On the tail of an underwater vehicle stands a slim satellite and radio antenna, 22 mm across, whose top is 348 mm above the hull's axis. It is pressure-proof but needs a cover against knocks and side loads that lets radio through. Design that cover. Under it the hull is round and tapers, from a radius of about 162 mm to 155.5 mm over 108 mm of length. Four M4 threads surround the antenna on a pattern 42 mm across by 84 mm along the hull, and their screw heads should seat 169 mm above the axis. The vehicle moves at up to 2.5 m/s, down to 600 m, and any weight this high makes it less stable. Twelve are needed each year.

PA12 passes radio waves and weighs about the same as water, so a solid mast costs almost no stability when submerged. Solid walls also have no sealed void within them for 600 m to crush, but the antenna's bore must be free to flood. At twelve a year, powder printing avoids a mould and can shape the underside of the foot directly to the tapering hull.

The antenna stands in a 23 mm bore, with 0.5 mm clear all round and 2 mm above. A 6 mm roof covers it at 356 mm. The body is 96 mm long and 32 mm wide with round ends, which keeps it narrow in the flow and leaves 4.5 mm beside the bore. A rib runs up each end, and the head widens to 104 × 52 mm.

The foot is 56 × 108 mm and about 9.5 mm thick at its middle. Its four 4.7 mm holes leave the M4 screws some play for printing tolerance.

The foot fits the hull all round, so under a closed roof the bore could trap air on the way down and pressure on the way up. A 4 mm vent hole therefore passes through the roof, and a groove 4 mm wide and 2 mm deep runs across the underside of the foot, from the bore to both long edges. It follows the hull's curve and leaves about 8 mm of foot above it at the bore and 10 mm at the edges.

The model, in CadQuery:

```python
"""Mast."""

import cadquery as cq

SIDES = (-1, 1)
CLEARANCE = {3: 3.4, 4: 4.5, 5: 5.5, 6: 6.6, 8: 9, 12: 13}


def corners(dx, dy, x=0.0, y=0.0):
    return [(x + i * dx / 2, y + j * dy / 2) for i in SIDES for j in SIDES]


HULL_D = 323.9
HULL_R = HULL_D / 2
SLEEVE_D = 22
FIN_STATION, TAIL_SEAM = 3520, 3136
SEAM_Y = TAIL_SEAM - FIN_STATION
RING_FRONT = -50
CONE_R = 120
TAIL_MID_R, TAIL_MID_Y = 149.5, -217
TAIL_SKIN = [(HULL_R, SEAM_Y), (TAIL_MID_R, TAIL_MID_Y), (CONE_R, RING_FRONT)]  # an arc through three points
MAST_Y = -326
MAST_CHORD = 96
MAST_T = 32
MAST_TOP = 356
MAST_HEAD = (52, 104, 26)
MAST_FOOT, MAST_FOOT_TOP, MAST_SCREWS = (56, 108), 169, corners(42, 84)
ANTENNA_TOP = MAST_TOP - 8
FOOT_CORNER = 8
MAST_RIB = 6
MAST_VENT = 4  # through the roof
MAST_GROOVE = (4, 161.5)  # under the foot: width, and its floor's radius about the hull's axis, 2 above the skin


def screwed_foot(size, top, depth, screws):
    return (
        cq.Workplane("XY", origin=(0, 0, top))
        .rect(*size)
        .extrude(-depth)
        .edges("|Z")
        .fillet(FOOT_CORNER)
        .pushPoints(screws)
        .hole(CLEARANCE[4] + 0.2)
    )


width, length, height = MAST_HEAD

tail = (
    cq.Workplane("XY", origin=(0, -MAST_Y, 0))
    .moveTo(0, SEAM_Y)
    .lineTo(*TAIL_SKIN[0])
    .threePointArc(TAIL_SKIN[1], TAIL_SKIN[2])
    .lineTo(0, RING_FRONT)
    .close()
    .revolve(360, (0, 0), (0, 1))
)
foot = screwed_foot(MAST_FOOT, MAST_FOOT_TOP, 20, MAST_SCREWS).cut(tail)

blade = (
    cq.Workplane("XY", origin=(0, 0, MAST_FOOT_TOP))
    .slot2D(MAST_CHORD, MAST_T, 90)
    .workplane(offset=MAST_TOP - height - 20 - MAST_FOOT_TOP)
    .slot2D(MAST_CHORD, MAST_T, 90)
    .workplane(offset=20)
    .slot2D(length, width, 90)
    .workplane(offset=height)
    .slot2D(length, width, 90)
    .loft(ruled=True)
    .faces(">Z")
    .edges()
    .fillet(7)
)

# a rib up each edge
ribs = (
    cq.Workplane("XY", origin=(0, 0, MAST_FOOT_TOP))
    .pushPoints([(0, side * MAST_CHORD / 2) for side in SIDES])
    .circle(MAST_RIB / 2)
    .extrude(MAST_TOP - height - MAST_FOOT_TOP)
)

bore = cq.Workplane("XY").circle((SLEEVE_D + 1) / 2).extrude(ANTENNA_TOP + 2)
vent = cq.Workplane("XY").circle(MAST_VENT / 2).extrude(MAST_TOP + 1)  # the bore floods and drains by the groove, and vents here
groove = cq.Workplane("XZ").circle(MAST_GROOVE[1]).extrude(MAST_GROOVE[0] / 2, both=True)

result = foot.union(blade).union(ribs).cut(bore).cut(vent).cut(groove)
```
